A pole-mounted 12 kV breaker stands in one sealed tank of dry air, 480 mm deep, 660 mm long and 385 mm high. Design what closes its roof and front. Positions count from the outer top front edge, at mid-length.
- Three upright bushings pass the roof 177 mm back; three level ones pass the front 151 mm down. Both rows stand at 0 and ±200 mm.
- A bushing is up to 113 mm wide where it passes, with four M8 studs on a 120 mm square.
- Two M10 bolts enter the front 44 mm down, at ±308 mm.
- Every bushing carries 630 A at 50 Hz.
- Ribs inside take the contact force, 3.1 kN upward at each roof bushing.
- The rear hatch's outer face lies 468 mm back. Roof water must not run onto its seal.
- Outdoors, -40 to +40 °C; people handle the edges.
- 800 a year.

Both faces that the phases pass through come from one sheet, cut by laser and folded once. Magnetic steel round a conductor with 630 A would heat up, so the sheet is stainless 304. The fold has an inner radius of 4 mm and saves a 660 mm seam along the top front edge, which would have to be welded tight.

The roof is 484 mm deep. It overhangs the tank by 4 mm and the hatch's face by about 16 mm, so that rain drips off behind the seal.

The ports are 116 mm wide, which leaves 1.5 mm all round the widest bushing. Their stud holes are 8.4 mm, and the two holes for M10 are 11 mm. The sheet is 4 mm thick; it need not carry the contact force by itself, since the ribs do that. The cut outline is broken by 0.3 mm on both faces for the hands that lift it.

The model, in CadQuery:

```python
"""Tank shell. Roof and front in one fold, non-magnetic since it surrounds each phase; the origin is the middle of their outer corner."""

import cadquery as cq

EDGE_BREAK = 0.3  # on the cut outline of the large sheet pieces that a hand meets
TANK_W, TANK_L, TANK_H, WALL = 480, 660, 385, 4
FOOT_H = 75
FRONT_X = -TANK_W / 2
END_Y = TANK_L / 2
ROOF_Z = FOOT_H + TANK_H
DRIP_EDGE = 4
FRONT_BOLTS, FRONT_BOLT_HOLE = [(side * 308, 416) for side in (-1, 1)], 11
PHASE_PITCH = 200
PHASES = (PHASE_PITCH, 0, -PHASE_PITCH)
POLE_X, SIDE_Z = -63, 309
PORT_D = 116
CLAMP_STUD_HOLE = 8.4
CLAMP_STUD_PITCH = 120


def ports(plane, centres, depth):
    """Cutters for the ports and their clamp studs."""
    half = CLAMP_STUD_PITCH / 2
    studs = [(u + i * half, v + j * half) for u, v in centres for i in (-1, 1) for j in (-1, 1)]
    return (
        cq.Workplane(plane)
        .pushPoints(centres)
        .circle(PORT_D / 2)
        .pushPoints(studs)
        .circle(CLAMP_STUD_HOLE / 2)
        .extrude(depth)
    )


# The folded sheet, with an inner bend radius of one wall thickness
shell = (
    cq.Workplane("XZ")
    .moveTo(TANK_W + DRIP_EDGE, 0)
    .lineTo(2 * WALL, 0)
    .tangentArcPoint((0, -2 * WALL), relative=False)
    .lineTo(0, -TANK_H)
    .lineTo(WALL, -TANK_H)
    .lineTo(WALL, -2 * WALL)
    .tangentArcPoint((2 * WALL, -WALL), relative=False)
    .lineTo(TANK_W + DRIP_EDGE, -WALL)
    .close()
    .extrude(END_Y, both=True)
)

# Chamfer the cut outline on both faces of the sheet
shell = (
    shell.faces(">X or <Z or <Y or >Y")
    .edges()
    .filter(lambda e: abs(e.Length() - WALL) > 1e-3)
    .chamfer(EDGE_BREAK)
)

# Openings in the roof and the front
shell = shell.cut(ports("XY", [(POLE_X - FRONT_X, y) for y in PHASES], -WALL))
shell = shell.cut(ports("YZ", [(y, SIDE_Z - ROOF_Z) for y in PHASES], WALL))
shell = shell.cut(
    cq.Workplane("YZ")
    .pushPoints([(y, z - ROOF_Z) for y, z in FRONT_BOLTS])
    .circle(FRONT_BOLT_HOLE / 2)
    .extrude(WALL)
)

result = shell
```
